- Keeps sea water off a ring magnet inside a propeller's hub. The magnet, the hub and this part turn together at 2,950 rpm.
- Datum: the magnet's front face, aft positive.
- Magnet: 35 mm outside, 28.2 mm bore, 19 mm long, in a 35.1 mm pocket of the hub that is open in front.
- Behind the magnet the hub's bore is 28.2 mm as far as 21.5 mm.
- In front, a bearing's rear face is 1.5 mm ahead of the magnet.
- A fixed can, 25.8 mm in diameter, stands inside the magnet. It must never be touched.
- The magnet drives another through the can, so this part may not disturb the field.
- Bonded joints are allowed. Load: the sea's pressure at 300 m, 3 MPa, on the wet faces; otherwise only its own weight.
- One per propeller, 120 a year.

Only 1.2 mm lies between magnet and can on the radius, and most of that should stay free. The sleeve's wall is therefore 0.5 mm, which leaves a running gap of 0.67 mm. At 300 m the sea presses the wall outward, against the adhesive and the magnet. Even over a void in the adhesive its hoop stress is at most 3 × 13.57 / 0.5 = 81 MPa, and 316 yields at about 205 MPa.

It is 316: it stands sea water and is practically non-magnetic. Because it turns with the magnet, the magnet's own field induces no currents in it.

A flange 1 mm thick and 35 mm across covers the magnet's front face and fills the pocket's mouth, 0.5 mm short of the bearing. The tube runs 21 mm back, past the magnet and 2 mm into the hub's own bore. Water would have to pass a bonded joint at either end. Each fit has 0.03 mm on the radius for the adhesive.

It is turned from hollow bar, bored in light cuts because the wall is thin, and parted off last. The rear edge is tapered to enter easily.

The part in CadQuery (millimetres):

```python
"""Magnet sleeve. Z points aft; the magnet's front face, the brief's datum, is at Z = 420.5."""

import cadquery as cq

FIT = 0.03
EPOXY = 0.05
MAGNETS = 420.5
OUTER_MAGNET = (28.2, 35)
SLEEVE_WALL, SLEEVE_FLANGE, SLEEVE_END = 0.5, 1, 441.5  # it shuts the outer magnet in
SLEEVE_R = OUTER_MAGNET[0] / 2
POCKET_R = OUTER_MAGNET[1] / 2 + EPOXY
SLEEVE_OUT = [(POCKET_R - FIT, MAGNETS - SLEEVE_FLANGE), (POCKET_R - FIT, MAGNETS), (SLEEVE_R - FIT, MAGNETS), (SLEEVE_R - FIT, SLEEVE_END - 0.6), (SLEEVE_R - 0.25, SLEEVE_END)]
SLEEVE_IN = [(SLEEVE_R - FIT - SLEEVE_WALL, MAGNETS - SLEEVE_FLANGE), (SLEEVE_R - FIT - SLEEVE_WALL, SLEEVE_END)]

result = (
    cq.Workplane("XZ")
    .polyline(SLEEVE_OUT + SLEEVE_IN[::-1])
    .close()
    .revolve(360, (0, 0, 0), (0, 1, 0))
)
```
